We need the closed end of a small oil-filled shock absorber, joining its body to its nylon eye. All distances run from the centre of the eye's ball, along the shock. The eye's shank is 5.2 mm across, ends at 12 mm and has an M3 thread 6.5 mm deep. The body's end face lies at 16.8 mm. Its male M10 x 0.5 thread runs from 17.6 to 21 mm, and an 11 mm shoulder follows at 22 mm. A rubber disc, 9.4 mm across and 1 mm thick, seals the body's end and wants a squeeze of about a fifth. A knock on the wheel loads the shock with up to 75 N. Oil inside, grit and water outside. Yearly number: 600.

The disc sets the depth. I put the cup's floor at 16 mm, which leaves 0.8 mm for 1 mm of rubber. The rim ends at 22 mm and stops on the body's shoulder, so the lengths set the squeeze. After the chamfers the two meet on a ring only 0.1 mm wide, so the cap is tightened by hand.

The cap is turned from 6061 bar: first the cup with its M10 x 0.5 thread, then the neck. The cup is 12.6 mm outside, with 1.3 mm of wall over the thread. A short cone leads to a 5.6 mm neck, which meets the eye's end at 12 mm.

The neck is tapped M3 right through, for a 10 mm steel stud: 4 mm in the cap and 6 in the nylon. The disc also shuts the stud's hole. At 75 N the 4 mm of thread sees about 4 MPa in shear.

CAD program (CadQuery, mm):

```python
"""Shock cap."""

import cadquery as cq

FINE_PITCH = 0.5
SHOCK_EYE_L = 12
CAP_THREAD = 10
CAP_FLOOR = 16
CAP_END = 22
BODY_FROM = 16.8
CAP_STUD = (3, 10)  # of steel, in a thread right through the cap's neck
CAP_OUTSIDE = [(5.6, SHOCK_EYE_L, 14), (12.6, 15.4, CAP_END)]

edge = 0.2  # lead-in chamfer

(neck_d, _, neck_end), (cap_d, cap_from, _) = CAP_OUTSIDE
neck_r, cap_r = neck_d / 2, cap_d / 2
stud_r = CAP_STUD[0] / 2
thread_r = CAP_THREAD / 2
core_r = (CAP_THREAD - FINE_PITCH) / 2

# Half the section of a turned piece, to be revolved about z.
outer = [
    (neck_r - edge, SHOCK_EYE_L),
    (neck_r, SHOCK_EYE_L + edge),
    (neck_r, neck_end),
    (cap_r, cap_from),
    (cap_r, CAP_END - edge),
    (cap_r - edge, CAP_END),
]
inner = [
    (stud_r + edge, SHOCK_EYE_L),
    (stud_r, SHOCK_EYE_L + edge),
    (stud_r, CAP_FLOOR),
    (core_r, CAP_FLOOR),
    (core_r, BODY_FROM),
    (thread_r, BODY_FROM),
    (thread_r, CAP_END - edge),
    (thread_r + edge, CAP_END),
]

result = (
    cq.Workplane("XZ")
    .polyline(outer + inner[::-1])
    .close()
    .revolve(360, (0, 0), (0, 1))
)
```
